This rod joins the piston of a gripper's air cylinder to the crosshead that works its fingers, pulling with 362 N and pushing with 482 N over a stroke of 15. Measured from its front end, the crosshead bears there with a groove 14.1 wide and 1 deep and an M8 bolt that enters by 11 and is tightened to 12 N m; the front cover, with a 16 bore and a lip seal that is slid on over this end, never comes nearer than 11.2; and the piston's face is at 35, with a 10 pilot bore 3.8 deep and then an M8 x 1 thread to 14 behind that face. The piston can't be held once it is in the barrel, air must not leak through its thread, and 1,500 rods are needed a year.

C45 steel, turned, ground to 15.9 and hard chromed, gives the lip seal a smooth, hard surface. Strength isn't the problem: the 6.6 undercut at the rear thread carries 362 N at about 11 MPa.

Tightening the front bolt would tend to turn the rod in a piston that nobody can hold. Two flats, 14 apart, therefore sit in the crosshead's groove, so holding the crosshead holds the rod. They end by 6.4, well short of the cover.

The seal has to pass those flats at assembly. Each ends in a 30° ramp, and the front end has a slim lead-in, so no edge cuts the lip.

At the rear a 9.96 pilot centres the piston, and an O-ring of 8 x 1 in it closes the path through the thread. The front M8 thread is 13 deep for the bolt's 11.

The part in build123d (millimetres):

```python
"""Piston rod."""

import math
from build123d import *

M8 = (8, 1.25)
STUD = (8, 1)  # rod into piston, 6 N m with thread locker
MOUTH = 0.6  # countersink at a tapped hole, a side
LEAD = 0.3  # lead-in at seats, pins and spigots
RAMP_H, RAMP_L = 0.5, 1  # lead-in that a seal passes
UNDER_TAP = 3
STROKE = 15
CLIP_AT = 2.6
CLIP_GROOVE_W = 1.6
ROD_GASKET = (8, 1, 1.5, 0.8)
SLIP = 0.04
COATED_PLAY = 0.1  # comes off the rod's diameter, and leaves room for its chrome and the front cover's anodising
COVER_L = 8.8
ROD_D, ROD_OUT = 16, 7
ROD_FLATS, ROD_FLATS_L, ROD_TAP = 14, 5, 13
FLAT_STEP, FLAT_RAMP = 0.2, 30  # each flat ends in a ramp that the rod seal rides up
PILOT_D, PILOT_L, PILOT_LAND = 10, 3.5, 1
STUD_L, RELIEF_D, RELIEF_W = 10.3, 6.6, 1.6
COVER_AT = CLIP_AT + CLIP_GROOVE_W
PISTON_AT = COVER_AT + COVER_L + STROKE
ROD_L = ROD_OUT + PISTON_AT
UP = (Align.CENTER, Align.CENTER, Align.MIN)


def half_section(points):
    """A sketch of (radius, height) points, to be revolved about Z."""
    with BuildSketch(Plane.XZ) as section:
        with BuildLine():
            Polyline(*points, close=True)
        make_face()
    return section.sketch


def ring_section(inner, outer, at, width):
    """The section of a ring or groove between two diameters."""
    return half_section([(inner / 2, at), (outer / 2, at), (outer / 2, at + width), (inner / 2, at + width)])


def rims(part, diameter, *heights):
    """The circular edges about Z of that diameter, at those heights."""
    return [e for e in part.edges().filter_by(GeomType.CIRCLE) if abs(2 * e.radius - diameter) < 1e-3 and any(abs(e.arc_center.Z - z) < 1e-3 for z in heights)]


def core_d(thread):
    """The stock drill for a thread's core."""
    return round(10 * (thread[0] - thread[1])) / 10


def tapped(thread, depth=None, mouth=MOUTH):
    """A countersunk thread at the current locations; a blind one has its tap-drill hole beyond."""
    CounterSinkHole(thread[0] / 2, thread[0] / 2 + mouth, depth, counter_sink_angle=90)
    if depth:
        Hole(core_d(thread) / 2, depth + UNDER_TAP)


d, pilot, end = ROD_D - COATED_PLAY, PILOT_D - SLIP, ROD_L + PILOT_L + STUD_L
with BuildPart() as rod:
    revolve(half_section([(0, 0), (d / 2 - RAMP_H, 0), (d / 2, RAMP_L), (d / 2, ROD_L), (0, ROD_L)]), Axis.Z)
    Cylinder(pilot / 2, ROD_L + PILOT_L, align=UP)
    Cylinder(STUD[0] / 2, end, align=UP)
    chamfer(rims(rod, pilot, ROD_L + PILOT_L), LEAD)
    chamfer(rims(rod, STUD[0], end), (STUD[0] - RELIEF_D) / 2)
    revolve(ring_section(PILOT_D - 2 * ROD_GASKET[3], pilot, ROD_L + PILOT_LAND, ROD_GASKET[2]), Axis.Z, mode=Mode.SUBTRACT)
    revolve(ring_section(RELIEF_D, STUD[0], ROD_L + PILOT_L, RELIEF_W), Axis.Z, mode=Mode.SUBTRACT)
    with Locations(Plane.YX):
        tapped(M8, ROD_TAP, LEAD)
    flat, foot, out = ROD_FLATS / 2, ROD_FLATS / 2 + FLAT_STEP, ROD_D / 2
    with BuildSketch(Plane.YZ):
        Polygon((flat, 0), (out, 0), (out, ROD_FLATS_L + (out - foot) / math.tan(math.radians(FLAT_RAMP))), (foot, ROD_FLATS_L), (flat, ROD_FLATS_L), align=None)
        mirror(about=Plane.YZ)
    extrude(amount=out, both=True, mode=Mode.SUBTRACT)

result = rod.part
```
